Spray nozzles need a threaded seat on the robot's water bars. There are eight a robot, so 1,600 a year.

The bar is an aluminium tube, 20 mm outside with 2 mm walls, and has a 14 mm round hole through one wall for each seat. The nozzle has a taper thread, R1/8, and seals in it with about 7 mm engaged. It must still be free to turn by a good part of a turn, because its flat fan has to be laid along the bar.

Pressure reaches 6 bar. The joint to the tube must be watertight for good, and the whole bar is painted afterwards. Keep the passage wide enough for the nozzle to do the metering.

The tube wall is 2 mm, too thin for a 7 mm thread, so the seat is a short turned bush welded into the hole. It is aluminium like the tube, so that it can be welded to it.

It is 13.85 mm across to drop into the 14 mm hole, which leaves 2 mm of wall outside the thread. At 14.5 mm long, its foot can stand 5.5 mm from the tube's axis. At the bush's sides the tube's surface curves down to 7.1 mm from that axis, so there is still metal behind the weld all the way round. The outer end then stands 10 mm clear of the tube, within reach of a spanner. The thread starts only 1 mm above the tube, and so short an aluminium bush gets hot from end to end as it is welded. A G1/8 tap is therefore run through the thread again after welding, to true it for the nozzle.

The thread is a parallel G1/8, tapped 9 mm deep. The taper nozzle tightens in it and has thread left to turn its fan. The 8.8 mm tap drill goes right through as the passage.

The part in build123d (millimetres):

```python
"""Nozzle boss. Its foot lies on z = 0, 5.5 mm out from the tube's axis; the nozzle screws in from the top."""

from build123d import *

G18, G14, G38 = 9.73, 13.16, 16.66  # ISO 228 pipe threads G1/8, G1/4 and G3/8
PITCH = {3: 0.5, 4: 0.7, 5: 0.8, 6: 1, G18: 0.907, G14: 1.337, G38: 1.337}
CORE = {3: 2.5, 4: 3.3, 5: 4.2, 6: 5, G18: 8.8, G14: 11.8}  # tap drills
LEAD = 0.5  # lead-in chamfers
BOSS_D = 14
BOSS_L = 14.5
DOWN = (Align.CENTER, Align.CENTER, Align.MAX)


def outline(*corners):
    """A face through corners (x, y), or (x, y, radius) where they are rounded."""
    with BuildSketch() as sketch:
        Polygon(*[c[:2] for c in corners], align=None)
        for x, y, radius in (c for c in corners if len(c) == 3):
            fillet(sketch.vertices().sort_by_distance((x, y, 0))[0], radius)
    return sketch.sketch


def stepped(steps, start=0, lead=LEAD):
    """The half section of a shaft, from its steps (diameter, length) and cones (diameter, length, far diameter), chamfered at both ends."""
    points, z = [], start
    for d, length, *cone in steps:
        points += [(d / 2, z)] * ((d / 2, z) not in points) + [(max([d, *cone]) / 2, z + length)]
        z += length
    (first, _), (last, _) = points[0], points[-1]
    return Plane.XZ * outline((0, start), (first - lead, start), (first, start + lead), *points[1:-1], (last, z - lead), (last - lead, z), (0, z))


def tapped(d, depth):
    """A blind tapped hole down from z = 0, drilled three pitches deeper."""
    with BuildPart() as hole:
        Cylinder(d / 2, depth, align=DOWN)
        Cylinder(CORE[d] / 2, depth + 3 * PITCH[d], align=DOWN)
    return hole.part


NOZZLE_BOSS = [(BOSS_D - 0.15, BOSS_L)]
BOSS_TAP = 9
steps = NOZZLE_BOSS
thread = G18
depth = BOSS_TAP
passage = CORE[G18]

with BuildPart() as port:
    revolve(stepped(steps, lead=0.3), Axis.Z)
    Hole(passage / 2)
    with Locations((0, 0, sum(length for _, length in steps))):
        add(tapped(thread, depth), mode=Mode.SUBTRACT)

result = port.part
```
